To change the anti-scatter grid under an X-ray table, an operator draws it out by hand against two spring catches that let go at about 25 N, often in gloves and without looking. The grid ends in a tab 4 mm thick and 260 mm wide that stands 5.5 mm out of a flat front bezel, and a detector tray's front edge passes below it, reaching 12 mm out from the bezel. That edge is dished: it lies 37 mm below the tab's underside in the middle, and 27 mm at the tab's ends. Design the piece that the fingers take hold of, for 600 tables a year; it is wiped with disinfectant.

The same grip is wanted along the whole tab, so a constant section does the job: an aluminium profile, sawn to 260 mm and anodised. There is nothing to machine.

A groove 4.4 mm high and 5 mm deep takes the tab, with 0.2 mm above and below for adhesive. A closer fit is too tight for a profile: extrusion holds such a groove to about ±0.15 mm, so one of 4.1 mm can come out at 3.95 mm and not go over the 4 mm tab. The 4.4 mm groove leaves 0.1 to 0.3 mm on each side for a gap-filling adhesive. The bond covers 2 x 5 x 260 = 2,600 mm², so even a 100 N tug brings only 0.04 MPa. The profile stops 0.5 mm short of the bezel, so the grid can go fully home.

From the groove a top flange runs forward and turns down into a 3 mm lip. The lip stands 22 mm from the groove's mouth, which leaves a pocket 15 mm wide for the fingertips from below, and ends 9 mm under the tab. That leaves 28 mm above the tray's edge in the middle, where the hand goes in, and 18 mm at the ends. The outer top corner is rounded by 3 mm where the hand lands.

CAD program (CadQuery, mm):

```python
"""Grid pull."""

import cadquery as cq

SLOT_RAIL_L = 562
GRID_TAB = 260
GRID_TAB_L = 8.5
GRID_SLOT = (64, 68.4)
BEZEL_T = 3


def make_grid_pull():
    """Its groove takes the grid's tab, and its lip leaves a pocket 15 mm wide for the fingers.
    The bezel's face lies at y = -284 and looks toward -y; the tab's underside lies at z = 64."""
    root, (low, high) = -SLOT_RAIL_L / 2 - BEZEL_T - 0.5, (GRID_SLOT[0], GRID_SLOT[1] - 0.4)
    tab, lip = -SLOT_RAIL_L / 2 - GRID_TAB_L, root - 22
    glue = 0.2  # on each side of the tab; an extruded groove varies by 0.15 either way
    body = (
        cq.Workplane("YZ")
        .polyline([
            (root, low - 2), (root, high + 2), (lip - 3, high + 2), (lip - 3, low - 9),
            (lip, low - 9), (lip, high - 1), (tab - 2, high - 1), (tab - 2, low - 2),
        ])
        .close()
        .extrude(GRID_TAB / 2, both=True)
        .edges("|X and (not >Y) and (not >Z)").fillet(1)
        .edges("|X and >Y").fillet(0.5)
        .edges("|X and <Y and >Z").fillet(3)
    )
    groove = cq.Workplane("XY", origin=(0, tab, low - glue)).box(
        GRID_TAB, root - tab, high - low + 2 * glue, centered=(True, False, False)
    )
    return body.cut(groove)


result = make_grid_pull()
```
